- Job: swings one gripper finger and takes its drive from a gear. The same piece must serve left and right.
- Datum: its pivot, with X toward the elbow pivot at (35, 0). Both pivots are 7.95 mm brass bushes that leave 5.3 mm of width.
- Travel: X swings from 18 degrees below to 36 degrees above horizontal. A fixed 5 mm pin, 11 mm straight below the pivot, must end it both ways.
- Gears: module 2, 25 degrees. A 12-tooth pinion at 34.02 mm drives one side and a 10-tooth idler at 32.02 mm the other, both about 20 degrees below horizontal on the side away from the elbow. The crank must turn at 12/22 of the pinion's speed.
- Elbow stop: with the outer link square to X, its block has a flat face at X = 27, starting 10.4 mm above the axis.
- An M4 spring post is clamped at (15, 11.5).
- Load: 163 N at the teeth in a stall.
- 1,600 a year, run dry.

Arm, gear sector and stops can share one flat outline, so the crank is a single laser-cut piece of 5 mm acetal. It runs dry on brass and has 0.3 mm of end play. Both bush seats are reamed to 8 mm. Having no front or back, it can be turned over for the other side.

The speed ratio makes the sector part of a 22-tooth wheel. Five tooth pitches, 82 degrees, cover the 54 degrees of swing with at least 11 degrees over at each end. At 163 N the tooth roots see roughly 163 / (5 x 2 x 0.39) = 42 MPa, which acetal stands for an occasional stall.

A shoulder rises to 18 mm at X = 27, so the stop block bears on 7.6 mm of flat edge. Below the pivot, an open arc track 6 mm wide lets the pin pass, and its two ends stop the swing. The track leaves a 4 mm wall round the bush seat.

CAD program (FreeCAD, mm):

```python
"""Crank. An arm with a shoulder for the elbow's stop, a toothed sector, and a track for the spacer that ends its travel."""

from math import acos, atan2, cos, degrees, hypot, pi, radians, sin, tan

import FreeCAD as App
import Part
from FreeCAD import Vector


def polar(radius, angle):
    return Vector(radius * cos(radians(angle)), radius * sin(radians(angle)), 0)


CORE_T = 5
PAD_T = 1.5
CLEAR = {2.5: 2.7, 3: 3.2, 4: 4.3, 5: 5.1}
SEAT = 8
INNER_PIVOT = (12, 55)
CRANK_L, OUTER_L, HALF_W, CRANK_ANGLE = 35, 55, 8, 5
INNER_L = hypot(CRANK_L, OUTER_L)
INNER_ANGLE = CRANK_ANGLE + degrees(atan2(OUTER_L, CRANK_L))
SHOULDER_H, CRANK_POST, SPARE_HOLE, SPARE_D = 18, Vector(15, 11.5, 0), Vector(16, 0, 0), 4.5
TOE, TOE_END = Vector(7, -11.5, 0), Vector(10, -HALF_W, 0)  # the crank's toe meets a spacer squarely
TOE_IN = 0.3  # the upper pad's seat on each fingertip stands proud by what play and bending give under a pinch
MODULE = 2
PRESSURE_ANGLE = 25
BACKLASH = 0.1
SECTOR_Z = 22
SECTOR_TEETH = 5
SECTOR_MIDDLE = 192
SECTOR_SPREAD = SECTOR_TEETH * 180 / SECTOR_Z
SPACER_D, STOP_DROP = 5, 11  # the spacers under the crank pivots end the travel both ways
POST_D = 4
CLOSED = degrees(acos((HALF_W + TOE_IN + PAD_T - INNER_PIVOT[0]) / INNER_L)) - INNER_ANGLE
OPEN = -23
OVERRUN = 2  # past CLOSED the pads squeeze; then the cranks stop, so that curled tips cannot ride over each other


def arc(a, b, c):
    return Part.Arc(a, b, c).toShape()


def prism(outline, height):
    """The outline's face, extruded evenly to both sides of the XY plane."""
    return Part.Face(outline).extrude(Vector(0, 0, height)).translated(Vector(0, 0, -height / 2))


def holes(points, d):
    return [Part.makeCylinder(d / 2, 2 * CORE_T, p - Vector(0, 0, CORE_T)) for p in points]


def plate(*points):
    return prism(Part.makePolygon([*points, points[0]]), CORE_T)


def nearest(body, point):
    return min(body.Edges, key=lambda edge: edge.CenterOfMass.distanceToPoint(point))


def gear(teeth):
    """A spur gear's outline with a tooth on +X; each involute flank is one arc."""
    pitch, alpha = MODULE * teeth / 2, radians(PRESSURE_ANGLE)
    base, tip, root = pitch * cos(alpha), pitch + MODULE, pitch - 1.25 * MODULE
    half = (MODULE * pi / 2 - BACKLASH) / (2 * pitch) + tan(alpha) - alpha
    flank = [(r, degrees(half - tan(acos(base / r)) + acos(base / r))) for r in (base, (3 * base + 2 * tip) / 5, tip)]
    step = 360 / teeth
    wheel = []
    for at in (k * step for k in range(teeth)):
        rising = [polar(r, at - a) for r, a in flank]
        falling = [polar(r, at + a) for r, a in flank]
        wheel += [
            arc(*rising),
            arc(rising[2], polar(tip, at), falling[2]),
            arc(falling[2], falling[1], falling[0]),
            arc(falling[0], polar(root, at + step / 2), polar(base, at + step - flank[0][1])),
        ]
    return Part.Wire(wheel)


step, crest = Vector(CRANK_L - HALF_W, HALF_W, 0), Vector(7, SHOULDER_H, 0)
swing, room = -90 - CRANK_ANGLE, STOP_DROP - HALF_W
slack = degrees((room - SPACER_D / 2) / STOP_DROP)
start, end = swing - CLOSED - OVERRUN + slack, swing - OPEN - slack
cap_r, cap_angle = hypot(STOP_DROP, room), degrees(atan2(room, STOP_DROP))

# the spacer's way
outer = [polar(STOP_DROP + room, a) for a in (start, (start + end) / 2, end)]
inner = [polar(STOP_DROP - room, a) for a in (end, (start + end) / 2, start)]
track = prism(
    Part.Wire([
        arc(*outer),
        arc(outer[2], polar(cap_r, end + cap_angle), inner[0]),
        arc(*inner),
        arc(inner[2], polar(cap_r, start - cap_angle), outer[0]),
    ]),
    2 * CORE_T,
)

# teeth
sector = (
    prism(gear(SECTOR_Z), CORE_T)
    .rotated(Vector(0, 0, 0), Vector(0, 0, 1), SECTOR_MIDDLE)
    .common(plate(Vector(0, 0, 0), *[polar(CRANK_L, SECTOR_MIDDLE + k * SECTOR_SPREAD) for k in (-1, 0, 1)]))
)

low, high = Vector(0, -HALF_W, 0), Vector(0, HALF_W, 0)
reach = Vector(CRANK_L, 0, 0)
arm = prism(
    Part.Wire([
        Part.LineSegment(low, low + reach).toShape(),
        arc(low + reach, Vector(CRANK_L + HALF_W, 0, 0), high + reach),
        Part.LineSegment(high + reach, high).toShape(),
        arc(high, Vector(-HALF_W, 0, 0), low),
    ]),
    CORE_T,
)
shoulder = plate(
    Vector(0, 0, 0),
    Vector(step.x, 0, 0),
    Vector(step.x, SHOULDER_H, 0),
    crest,
    polar(HALF_W + 4, SECTOR_MIDDLE - SECTOR_SPREAD),
)
toe = plate(
    Vector(0, 0, 0),
    polar(STOP_DROP, SECTOR_MIDDLE + SECTOR_SPREAD),
    Vector(SPACER_D / 2, TOE.y, 0),
    TOE,
    TOE_END,
)

crank = sector.multiFuse([arm, shoulder, toe]).removeSplitter().cut(track).removeSplitter()
for corner, radius in ((step, 1.5), (TOE_END, 1.5), (crest, 4)):
    crank = crank.makeFillet(radius, [nearest(crank, corner)])
for hole in (
    holes([Vector(0, 0, 0), reach], SEAT)
    + holes([CRANK_POST], CLEAR[POST_D])
    + holes([SPARE_HOLE], SPARE_D)
):
    crank = crank.cut(hole)

result = crank
Part.show(result)
```
